Frame of a flat air gripper. Datum: middle of base; X along, Z up.

- Two 20 mm piston trains at Y ±16.5, Z 13, sealed by caps with outer faces at X ±54.3 and 21 mm circlips.
- Ports are in the +X caps. Each also feeds the other bore's -X end. An M2.5 set screw from each side, at X 52.3, Z 13, keeps these caps from turning.
- Rail, 113.5 x 15 mm, seated at Z 25: M5 screws at X ±51, 4 mm dowels at X ±21.
- 19.2 mm pinion on an upright, central 4 mm pin, teeth Z 8.5 to 17.5. A 21 x 3 mm round cap under the rail, Z 22 to 25, holds the pin's upper end.
- Drive tongues 7 x 4 mm at Y ±14 reach Z 18.5, travel X ±10.
- Drive bars beside the rail reach Y ±16.
- Machine: M6 from below or M5 from above at X ±33; 5 mm pins below at X ±49.5; M6 on top, 68 x 52, and in the sides, X ±42, Z 25.
- Round 4 mm switches in both sides.
- 0.7 MPa, dry hall; room 130 x 70 mm.
- 1,500 a year.

Most of what this body needs runs its whole length: two bores, a rail channel, two switch grooves and two air galleries. At 1,500 a year that pays for an extrusion die. Drilled, a 3 mm gallery through 114 mm would be 38 diameters deep.

The die leaves stock in the bores and on the channel floor. The bores go right through, so they can be honed, to 20.05 mm; the hard coat closes them to 20.025. Toward the ends they step to 20.5 and 21 mm over 15° cones, which lead the seals in.

The channel is 33 mm wide, for rail and drive bars. Two 30 x 5 mm slots in its floor pass the tongues. Between the 20.5 mm step and the switch groove 1.5 mm of wall remains: 0.7 x 10.25 / 1.5 = 5 MPa.

At the port end a keyseat links each bore to its near gallery. At the other end a 45° riser and a cross drilling lead to the opposite bore.

The model, in CadQuery:

```python
"""Body."""

import cadquery as cq
from math import cos, radians, sin, sqrt, tan


class Tapped:
    """A blind thread."""

    def __init__(self, d, pitch, depth, mouth):
        self.d, self.depth, self.mouth = d, depth, mouth
        self.drill = round(d - pitch, 2)
        self.drilled = depth + 2 * pitch


class Reamed:
    """A blind seat for a pin or ball."""

    def __init__(self, d, drill, depth, mouth):
        self.d, self.drill, self.depth, self.mouth = d, drill, depth, mouth
        self.drilled = depth + 0.55


BODY_L, BODY_W, BODY_H, BODY_R, LIP_R = 114, 62, 30, 1, 0.4
END_X, SIDE_Y = BODY_L / 2, BODY_W / 2
CHANNEL_W, CHANNEL_R, FLOOR_Z = 33, 0.6, 25
SWITCH_D, SWITCH_MOUTH, SWITCH_Y, SWITCH_Z = 4.2, 3.4, 28.5, 6  # groove for a 4 mm round cylinder switch
BORE_D, BORE_Y, BORE_Z = 20, 16.5, 13
HONED_D = BORE_D + 0.05  # the hard coat closes it to 20.025, the middle of 20 H9
SEAT_D, SEAT_CHAMFER = 21, 0.4  # as wide as a cap's O-ring, which passes circlip groove and set screw hole unsqueezed
GLAND_D, GLAND_X = 20.5, 42  # the O-rings' bore; as wide as a piston seal's free lip, and all air ways open into it
LEAD_ANGLE = 15  # both steps of the bore are cones, as in ISO 3601-2
CAP_X = 54.3  # outer face of the four caps
CLIP_GROOVE_D, CLIP_GROOVE_W = 22, 1.1  # for DIN 472, 21 x 1
CLIP_GROOVE_X = CAP_X - 0.1  # its inner wall; air and dampers hold cap and circlip against the outer one
MOUNT_TAP = Tapped(6, 1, 6, 6.6)
TOP_TAPS, SIDE_TAP_X, SIDE_TAP_Z = (68, 52), 42, 25
BASE_TAP, BASE_TAP_X = Tapped(6, 1, 15, 6.6), 33
THROUGH_D, ACCESS_D, THROUGH_SEAT_Z = 5.2, 10, 20  # for ISO 4762 M5 from above
LOCATE_D, LOCATE_DEPTH, LOCATE_X, LOCATE_SLOT = 5, 4, 49.5, 6  # 5 H9 hole and slot in the base
SET_TAP, SET_X = Tapped(2.5, 0.45, 6, 2.9), 52.3
SLOT_L, SLOT_W, SLOT_X = 30, 5, 0.2  # way of the joint's tongue, longer at the open end; the wear rings stop short of it
SLOT_Y = (CHANNEL_W - SLOT_W) / 2
POCKET_D, POCKET_Z = 20, 8  # for the pinion
NEEDLE_SEAT = Reamed(3.97, 3.8, 5, 4.6)  # 0.03 tight, twice what reamer and sorted needle scatter
DOWEL_SEAT, DOWEL_X = Reamed(3.97, 3.8, 6, 4.6), 21
BREAK = 0.3  # lead-ins and broken edges
GALLERY_D, GALLERY_Y, GALLERY_Z = 3, 6, 3.5
GALLERY_SEAT = Reamed(3.42, GALLERY_D, 4.5, 4.1)
CROSS_X = {-1: -47.3, 1: -43.6}  # feeds of the front and the rear blind chamber
CROSS_D, CROSS_DEPTH = 3, 28.2  # square from the side, across the bore and into the middle wall
CROSS_SEAT = Reamed(3.1, 2.8, 5, 3.3)
RISER_D, RISER_TILT, RISER_DEPTH = 2.5, 45, 17.5  # from the base, through the far gallery, up to the cross way's end
RISER_SEAT_D, RISER_SEAT_DEPTH = CROSS_SEAT.d, 4.4
LINK_D, LINK_W, LINK_X, LINK_THROW = 12, 2, 42.5, 7.9  # a keyseat from each port's chamber into its near gallery
PORT_FLANGE, BLIND_FLANGE = 3.5, 1  # where a bore cap's flange ends, from its outer face
BOLT_X = 51
BOLT_TAP = Tapped(5, 0.8, 10, 5.6)
COVER_T = 3
SIDES = (-1, 1)


def point_length(d):
    """Length of a 118 degree drill point."""
    return d / 2 / tan(radians(59))


def facing(at, normal):
    """A workplane on a side, the base or a slant, its x along the body."""
    return cq.Workplane(cq.Plane(cq.Vector(at), cq.Vector(1, 0, 0), cq.Vector(normal)))


def cutter(points):
    """A tool turned about z from its half profile."""
    return cq.Workplane("XZ").polyline(points).close().revolve(360, (0, 0, 0), (0, 1, 0)).val()


def drilled_hole(places, d, depth):
    tool = cutter([(0, 0), (d / 2, 0), (d / 2, -depth), (0, -depth - point_length(d))])
    return places.cutEach(lambda loc: tool.moved(loc), True)


def blind_hole(places, hole):
    """A countersunk thread or reamed seat with the drilling under it."""
    tool = cutter([
        (0, 0),
        (hole.mouth / 2, 0),
        (hole.d / 2, -(hole.mouth - hole.d) / 2),
        (hole.d / 2, -hole.depth),
        (hole.drill / 2, -hole.depth),
        (hole.drill / 2, -hole.drilled),
        (0, -hole.drilled - point_length(hole.drill)),
    ])
    return places.cutEach(lambda loc: tool.moved(loc), True)


def lead_length(wide, narrow):
    return (wide - narrow) / 2 / tan(radians(LEAD_ANGLE))


def end_seat(end, y, z, profile):
    """A seat in one end, turned about a bore's axis from its (x, radius) profile."""
    return (
        cq.Workplane("XY", origin=(0, y, z))
        .polyline([(end * x, r) for x, r in profile])
        .close()
        .revolve(360, (0, 0, 0), (1, 0, 0))
    )


def cap_profile(flange):
    """Stepped cap seat with its circlip groove."""
    flange_x = CLIP_GROOVE_X - flange
    lead_x = GLAND_X - lead_length(GLAND_D, HONED_D)
    return [
        (END_X, 0),
        (END_X, SEAT_D / 2 + SEAT_CHAMFER),
        (END_X - SEAT_CHAMFER, SEAT_D / 2),
        (CLIP_GROOVE_X + CLIP_GROOVE_W, SEAT_D / 2),
        (CLIP_GROOVE_X + CLIP_GROOVE_W, CLIP_GROOVE_D / 2),
        (CLIP_GROOVE_X, CLIP_GROOVE_D / 2),
        (CLIP_GROOVE_X, SEAT_D / 2),
        (flange_x, SEAT_D / 2),
        (flange_x - lead_length(SEAT_D, GLAND_D), GLAND_D / 2),
        (GLAND_X, GLAND_D / 2),
        (lead_x, HONED_D / 2),
        (lead_x, 0),
    ]


def cross_way(side):
    """Mouth and direction of the drilling from one side, across that side's blind chamber."""
    return cq.Vector(CROSS_X[side], side * SIDE_Y, BORE_Z), cq.Vector(0, -side, 0)


def riser_way(side):
    """Mouth and direction of the drilling that joins the other side's gallery to this side's cross way."""
    way = cq.Vector(0, side * sin(radians(RISER_TILT)), cos(radians(RISER_TILT)))
    return cq.Vector(CROSS_X[side], -side * GALLERY_Y, GALLERY_Z) - way * (GALLERY_Z / way.z), way


def link_centre(side):
    """Across and up, the centre of the keyseat between a bore and its near gallery."""
    bore = cq.Vector(side * BORE_Y, BORE_Z)
    return bore + (cq.Vector(side * GALLERY_Y, GALLERY_Z) - bore).normalized() * LINK_THROW


# The extrusion, across and up
neck_y = SWITCH_Y + sqrt((SWITCH_D / 2) ** 2 - (SWITCH_MOUTH / 2) ** 2)
body = (
    cq.Workplane("YZ")
    .moveTo(0, 0)
    .lineTo(SIDE_Y, 0)
    .lineTo(SIDE_Y, SWITCH_Z - SWITCH_MOUTH / 2)
    .lineTo(neck_y, SWITCH_Z - SWITCH_MOUTH / 2)
    .threePointArc((SWITCH_Y - SWITCH_D / 2, SWITCH_Z), (neck_y, SWITCH_Z + SWITCH_MOUTH / 2))
    .lineTo(SIDE_Y, SWITCH_Z + SWITCH_MOUTH / 2)
    .lineTo(SIDE_Y, BODY_H)
    .lineTo(CHANNEL_W / 2, BODY_H)
    .lineTo(CHANNEL_W / 2, FLOOR_Z)
    .lineTo(0, FLOOR_Z)
    .mirrorY()
    .extrude(END_X, both=True)
)
body = body.edges("(|X and (<Y or >Y)) exc (<Z or >Z)").fillet(LIP_R)
body = body.edges("(|X and >Z) exc (<Y or >Y)").fillet(CHANNEL_R)
body = body.edges("|X and (<Y or >Y) and (<Z or >Z)").fillet(BODY_R)
body = body.faces("<X or >X").edges().chamfer(BREAK)
body = body.cut(
    cq.Workplane("YZ")
    .pushPoints([(s * BORE_Y, BORE_Z) for s in SIDES])
    .circle(HONED_D / 2)
    .pushPoints([(s * GALLERY_Y, GALLERY_Z) for s in SIDES])
    .circle(GALLERY_D / 2)
    .extrude(END_X, both=True)
)

# Stepped cap seats with their circlip grooves; plug seats of the galleries
gallery_profile = [
    (END_X, 0),
    (END_X, GALLERY_SEAT.mouth / 2),
    (END_X - (GALLERY_SEAT.mouth - GALLERY_SEAT.d) / 2, GALLERY_SEAT.d / 2),
    (END_X - GALLERY_SEAT.depth, GALLERY_SEAT.d / 2),
    (END_X - GALLERY_SEAT.depth, 0),
]
for end, flange in ((1, PORT_FLANGE), (-1, BLIND_FLANGE)):
    for s in SIDES:
        body = body.cut(end_seat(end, s * BORE_Y, BORE_Z, cap_profile(flange)))
        body = body.cut(end_seat(end, s * GALLERY_Y, GALLERY_Z, gallery_profile))

# Channel floor: tongue slots, pinion pocket, rail fixings
floor = cq.Workplane("XY", origin=(0, 0, FLOOR_Z))
body = body.cut(
    cq.Workplane("XY", origin=(0, 0, FLOOR_Z))
    .pushPoints([(-s * SLOT_X, s * SLOT_Y) for s in SIDES])
    .slot2D(SLOT_L, SLOT_W)
    .extrude(BORE_Z - FLOOR_Z)
)
body = body.copyWorkplane(floor).cboreHole(POCKET_D, SEAT_D, COVER_T, FLOOR_Z - POCKET_Z)
body = blind_hole(body.copyWorkplane(cq.Workplane("XY", origin=(0, 0, POCKET_Z))), NEEDLE_SEAT)
body = blind_hole(body.copyWorkplane(floor).pushPoints([(s * DOWEL_X, 0) for s in SIDES]), DOWEL_SEAT)
body = blind_hole(body.copyWorkplane(floor).pushPoints([(s * BOLT_X, 0) for s in SIDES]), BOLT_TAP)

# Mounting: through, base, shoulders and sides
base_taps = [(s * BASE_TAP_X, 0) for s in SIDES]
body = body.copyWorkplane(floor).pushPoints(base_taps).cboreHole(THROUGH_D, ACCESS_D, FLOOR_Z - THROUGH_SEAT_Z)
body = (
    body.copyWorkplane(facing((0, 0, 0), (0, 0, -1)))
    .pushPoints(base_taps)
    .cskHole(BASE_TAP.d, BASE_TAP.mouth, 90, BASE_TAP.depth)
)
body = body.cut(cq.Workplane("XY").center(-LOCATE_X, 0).circle(LOCATE_D / 2).extrude(LOCATE_DEPTH))
body = body.cut(cq.Workplane("XY").center(LOCATE_X, 0).slot2D(LOCATE_SLOT, LOCATE_D).extrude(LOCATE_DEPTH))
body = (
    body.faces("<Z")
    .edges()
    .filter(lambda e: abs(abs(e.Center().x) - LOCATE_X) < LOCATE_SLOT and abs(e.Center().y) < LOCATE_D)
    .chamfer(BREAK)
)
body = blind_hole(
    body.copyWorkplane(cq.Workplane("XY", origin=(0, 0, BODY_H))).rarray(*TOP_TAPS, 2, 2), MOUNT_TAP
)
for s in SIDES:
    side_face = facing((0, s * SIDE_Y, SIDE_TAP_Z), (0, s, 0))
    body = blind_hole(body.copyWorkplane(side_face).pushPoints([(e * SIDE_TAP_X, 0) for e in SIDES]), MOUNT_TAP)
    body = body.copyWorkplane(facing((SET_X, s * SIDE_Y, BORE_Z), (0, s, 0))).cskHole(
        SET_TAP.d, SET_TAP.mouth, 90, SET_TAP.depth
    )

# Air ways: each port feeds the near end of its own bore and the far end of the other
for side in SIDES:
    mouth, way = cross_way(side)
    place = facing(mouth, way * -1)
    body = drilled_hole(body.copyWorkplane(place), CROSS_D, CROSS_DEPTH)
    body = body.copyWorkplane(place).cskHole(CROSS_SEAT.d, CROSS_SEAT.mouth, 90, CROSS_SEAT.depth)
    mouth, way = riser_way(side)
    start = facing(mouth - way * RISER_SEAT_D, way * -1)  # clear of the base, which the way meets at a slant
    body = drilled_hole(body.copyWorkplane(start), RISER_D, RISER_SEAT_D + RISER_DEPTH)
    body = body.copyWorkplane(start).hole(RISER_SEAT_D, RISER_SEAT_D + RISER_SEAT_DEPTH)
body = body.cut(
    cq.Workplane("YZ", origin=(LINK_X, 0, 0))
    .pushPoints([link_centre(s) for s in SIDES])
    .circle(LINK_D / 2)
    .extrude(LINK_W)
)

result = body
```
